This is the fixed post on which a washer's turntable turns at 1.5 rpm. Heights are from its mounting face, the top of a 100 mm steel boss with a 40 mm recess, 5 mm deep, and four M8 threads on an 80 mm circle.

The table's hub runs on two taper roller bearings. The lower one has a 40 mm bore and rests at height 60 mm; the upper one has a 30 mm bore, and its top face is at 139.25 mm, where an M30 × 1.5 nut, 9 mm thick, sets the play. A rubber seal for a 60 mm shaft touches at about 51 mm and is pushed on from above with the hub. The hub's cap leaves room up to 157 mm.

A 340 kg load may land 200 mm off the axis, and a drive wheel pushes sideways with 800 N at 164 mm. Hot detergent and steam reach the post below the seal. We build 150 a year.

Bending at the lower bearing decides the size. The load gives 3335 × 0.2 = 667 N m and the wheel 800 × 0.104 = 83 N m. On the 40 mm seat that is 750 000 / 6283 = 119 MPa, about 60% of the yield of 304.

I choose 304 because rust on the seal land would cut the rubber lip. At this volume the spindle is turned from bar. The flange and its pilot come first; then the seal land, both bearing seats and the thread are cut in one chucking, so that they share an axis.

The flange is 100 mm across and 12 mm thick with four 9 mm holes. A 39.95 mm pilot, 4 mm long, centres it without touching the recess's bottom. The 60 mm land ends in a short taper that opens the lip as the hub comes down. Above it, a 50 mm shoulder carries the lower bearing. The seats are 0.015 mm under size, so the inner rings slide on and the nut can set the play. The top ends at 151 mm, 6 mm below the cap.

CAD program (OpenSCAD, mm):

```openscad
// Spindle. Here z counts from the floor under the washer: the mounting face lies at z = 455 (BOSS_TOP), so take 455 off for the brief's heights.

$fn = 96;

CLEAR = 9;  // hole for an M8 screw, ISO 273
BOSS_D = 100;
BOSS_TOP = 455;
SPINDLE_FLANGE = 12;
SPINDLE_BOLTS = 80;
SPINDLE_PILOT = 40;
SPINDLE_TOP = 606;
SEAL = [60, 80, 8];
BEARING_30208 = [40, 80, 19.75, 18, 16, 9.4];  // ISO 355: bore, outside, widths of the whole, the cone and the cup; roller
BEARING_30206 = [30, 62, 17.25, 16, 14, 7.5];
CONE_PLAY = 0.015;
SHOULDER_Z = 515;
UPPER_CUP_Z = 577;
eps = 0.01;

// Places children evenly on a circle of diameter d.
module circle_of(d, count, start = 0) {
    for (k = [0 : count - 1])
        rotate([0, 0, start + 360 * k / count])
            translate([d / 2, 0, 0])
                children();
}

// A cutter that goes up from z = 0 and overlaps both faces.
module drill(d, depth) {
    translate([0, 0, -eps])
        cylinder(d = d, h = depth + 2 * eps);
}

// Revolves corners given as [diameter, z] about z.
module turned(profile) {
    rotate_extrude()
        polygon([for (p = profile) [p[0] / 2, p[1]]]);
}

flange = BOSS_TOP + SPINDLE_FLANGE;
lower = BEARING_30208[0] - CONE_PLAY;
upper = BEARING_30206[0] - CONE_PLAY;
pilot = SPINDLE_PILOT - 0.05;

module spindle() {
    difference() {
        turned([
            [0, BOSS_TOP - 4],
            [pilot - 2, BOSS_TOP - 4],
            [pilot, BOSS_TOP - 3],
            [pilot, BOSS_TOP],
            [BOSS_D, BOSS_TOP],
            [BOSS_D, flange],
            [SEAL[0], flange],
            [SEAL[0], SHOULDER_Z - 5],
            [SEAL[0] - 3, SHOULDER_Z - 2],
            [lower + 10, SHOULDER_Z - 2],
            [lower + 10, SHOULDER_Z],
            [lower, SHOULDER_Z],
            [lower, SHOULDER_Z + 20],
            [upper, UPPER_CUP_Z - 4],
            [upper, SPINDLE_TOP - 1.5],
            [upper - 3, SPINDLE_TOP],
            [0, SPINDLE_TOP]
        ]);
        translate([0, 0, BOSS_TOP])
            circle_of(SPINDLE_BOLTS, 4, 45)
                drill(CLEAR, SPINDLE_FLANGE);
    }
}

spindle();
```
